A small toy figure splits into front and back, and this is the back half. It holds a magnet, 10 mm in diameter and 10 mm long, that a robot's snout senses. From the middle of the sole (x across, y up, z back from the split), the magnet stands upright with its centre at (6.5, 43, 1.2). The front half takes a 2.2 mm screw at (-2.5, 29.5) and closes over the magnet with a boss that ends 4 mm in front of the split. Its outline joins five ovals, given as centre, half axes and tilt: head (5, 37), 17.5 x 13.5, 69°; neck (-3, 19), 17 x 9.5, 68°; curl (6.7, 15), 11 x 10, 70°; paw (-13.5, 11.5), 6.5 x 5.5, 60°; mound (0, -2.2), 23.6 x 12.2, 0°, cut off at y 0. A 90 N pull must not free the magnet. 60,000 a year.

A loose magnet is the danger here, so it gets a closed room that opens only at the split. Walls of 1.2 mm surround it with 0.2 mm of clearance, and a rib behind it sets its depth.

The outside is five spheroids on the given ovals. Their middles lie 1 mm in front of the split, so every surface already slopes toward it and the half leaves a two-part mould without slides. The back is 12.5 mm deep at the head.

I mould it in ABS with 1.6 mm walls. ABS also glues well, and the joint is both glued and screwed. The screw's head sits deep in a tube through the neck, on a 1.6 mm floor. That leaves 4.9 mm of the screw for the front half, 3.1 mm of it full thread before the point. At worst the 90 N pulls at the mound's end at x 23, and the halves lever on the line from paw to head, 44 mm from the pull and 9.2 mm from the screw: 90 x 44 / 9.2 is 430 N on the screw, or 20 MPa on the thread. ABS bears about 20 MPa in shear, so the screw alone has nothing in hand and the glue must hold. Were the sole's 1.6 mm rim the only part glued, that pull would put 3.6 MPa on it at most, and cemented ABS bears about 10 MPa. So the rim must be glued all round.

Low pebbles on the mound and a shallow ring-shaped groove on the curl are decoration.

The model, in FreeCAD:

```python
"""Figure back."""

import math

import FreeCAD as App
import Part
from FreeCAD import Vector

THIN = 1.6
RIB = 1.2
DRAFT = 1
PIN_DRAFT = 0.6
GAP = 0.1  # between the magnet and its rib
CORNER = 0.8
ROOT = 0.5
SMALL = dict(head=4.2, clear=2.6, boss=4.6)
FIGURE_T, FIGURE_SCREW, MAGNET_AT, MAGNET = 12.5, (-2.5, 29.5), (6.5, 43, 1.2), (10, 10)  # the magnet stands upright in its head
FIGURE_LUMPS = [(5, 37, 17.5, 13.5, 69), (-3, 19, 17, 9.5, 68), (6.7, 15, 11, 10, 70), (-13.5, 11.5, 6.5, 5.5, 60), (0, -2.2, 23.6, 12.2, 0)]  # head, neck, curl, paw, mound: x, y, half length, radius, angle
PEBBLES, PEBBLE, PEBBLE_H = [(-14.5, 2.6), (-7.5, 4), (0, 4.8), (7.5, 4), (14.5, 2.6)], (2.6, 1.4), 0.5  # on both sides of its mound


def tan(degrees):
    return math.tan(math.radians(degrees))


def block(x0, x1, y0, y1, z0, z1, draft=PIN_DRAFT):
    """A block that has its size at z0 and narrows toward z1."""
    wires = []
    for z, d in ((z0, 0), (z1, (z1 - z0) * tan(draft))):
        corners = [Vector(x0 + d, y0 + d, z), Vector(x1 - d, y0 + d, z), Vector(x1 - d, y1 - d, z), Vector(x0 + d, y1 - d, z)]
        wires.append(Part.makePolygon(corners + corners[:1]))
    return Part.makeLoft(wires, True, True)


def post(x, y, z0, z1, d, draft=PIN_DRAFT):
    """A round post that has the diameter d at z0 and narrows toward z1."""
    base, high = Vector(x, y, z0), z1 - z0
    if draft:
        return Part.makeCone(d / 2, d / 2 - high * tan(draft), high, base)
    return Part.makeCylinder(d / 2, high, base)


def rounded(shape, radius, mouth):
    """The shape with all its edges rounded, but for those of its end at the height mouth."""
    return shape.makeFillet(radius, [e for e in shape.Edges if e.CenterOfMass.z > mouth + 0.01])


def lump(x, y, length, radius, angle, inset):
    """A spheroid whose middle lies just past the split, which gives it draft."""
    a, b = length - inset, radius - inset
    arc = Part.ArcOfEllipse(Part.Ellipse(Vector(0, 0, 0), a, b), 0, math.pi).toShape()
    axis = Part.LineSegment(Vector(-a, 0, 0), Vector(a, 0, 0)).toShape()
    egg = Part.Face(Part.Wire([arc, axis])).revolve(Vector(0, 0, 0), Vector(1, 0, 0), 360)
    turn = App.Rotation(Vector(0, 0, 1), angle) * App.Rotation(Vector(1, 0, 0), -90)
    egg.Placement = App.Placement(Vector(x, y, FIGURE_T - FIGURE_LUMPS[0][3]), turn)
    return egg


def figure_skin(inset=0):
    """The half above z = 0; it stands on y = 0."""
    half = lump(*FIGURE_LUMPS[0], inset)
    for size in FIGURE_LUMPS[1:]:
        half = half.fuse(lump(*size, inset))
    return half.common(block(-40, 40, inset, 70, -min(inset, 0.5), 20)).removeSplitter()


def magnet_cage(by=0):
    """The room for the magnet, or with by the walls round it. It stands in the back half, and the front half's boss shuts it."""
    (x, y, _), w, h = MAGNET_AT, MAGNET[0] / 2 + 0.2 + by, MAGNET[1] / 2 + 0.2 + by
    return block(x - w, x + w, y - h, y + h, -1, 14, -PIN_DRAFT if by else PIN_DRAFT)


def figure_room():
    x, y, z = MAGNET_AT
    skin = figure_skin(THIN)
    sole = min(skin.Faces, key=lambda f: f.CenterOfMass.y)
    room = skin.makeFillet(CORNER, [e for e in sole.Edges if e.CenterOfMass.z > 0])  # round the sole
    room = room.cut(rounded(magnet_cage(RIB), CORNER + RIB, -1))
    reach = MAGNET[0] / 2 + RIB + 0.8  # just past the walls of the cage
    rim = [e for e in room.Edges if all(v.Z > 0 and abs(v.X - x) < reach and abs(v.Y - y) < reach for v in e.Vertexes)]
    room = room.makeFillet(ROOT, rim)
    room = room.cut(post(*FIGURE_SCREW, 0, 15, SMALL["boss"] + 2.6, -PIN_DRAFT))

    # the magnet lies on a rib
    seat = skin.common(magnet_cage())
    seat = seat.cut(block(x - 0.5, x + 0.5, y - MAGNET[1], y + MAGNET[1], z + MAGNET[0] / 2 + GAP, 14, -PIN_DRAFT))
    seat = seat.makeFillet(ROOT, [e for e in seat.Edges if e.CenterOfMass.z > 0])
    return [room, seat]


def slot(x, y, z, straight, radius):
    """The outline of a slot along x, with the half length straight between its round ends."""
    x0, x1, y0, y1 = x - straight, x + straight, y - radius, y + radius
    return Part.Wire([
        Part.LineSegment(Vector(x0, y0, z), Vector(x1, y0, z)).toShape(),
        Part.Arc(Vector(x1, y0, z), Vector(x1 + radius, y, z), Vector(x1, y1, z)).toShape(),
        Part.LineSegment(Vector(x1, y1, z), Vector(x0, y1, z)).toShape(),
        Part.Arc(Vector(x0, y1, z), Vector(x0 - radius, y, z), Vector(x0, y0, z)).toShape(),
    ])


def figure_half():
    half = figure_skin()
    mound = lump(*FIGURE_LUMPS[-1], -PEBBLE_H)
    straight = PEBBLE[0] - PEBBLE[1]
    for x, y in PEBBLES:
        ends = [slot(x, y, 2, straight, PEBBLE[1]), slot(x, y, 12, straight, PEBBLE[1] - 10 * tan(DRAFT))]
        half = half.fuse(Part.makeLoft(ends, True, True).common(mound))
    half = half.removeSplitter()
    for room in figure_room():
        half = half.cut(room)

    # the curl is wound like a fern
    x, y = FIGURE_LUMPS[2][:2]
    groove = Part.makeCylinder(6, 10, Vector(x, y, 3))
    groove = groove.cut(Part.makeCylinder(4.5, 10, Vector(x - 0.4, y - 0.3, 3)))
    return half.cut(groove.cut(figure_skin(0.5)))


back = figure_half()
back = back.cut(post(*FIGURE_SCREW, THIN, 15, SMALL["head"] + 0.5, -PIN_DRAFT))
back = back.cut(post(*FIGURE_SCREW, -1, 3, SMALL["clear"], 0))

result = back
Part.show(result)
```
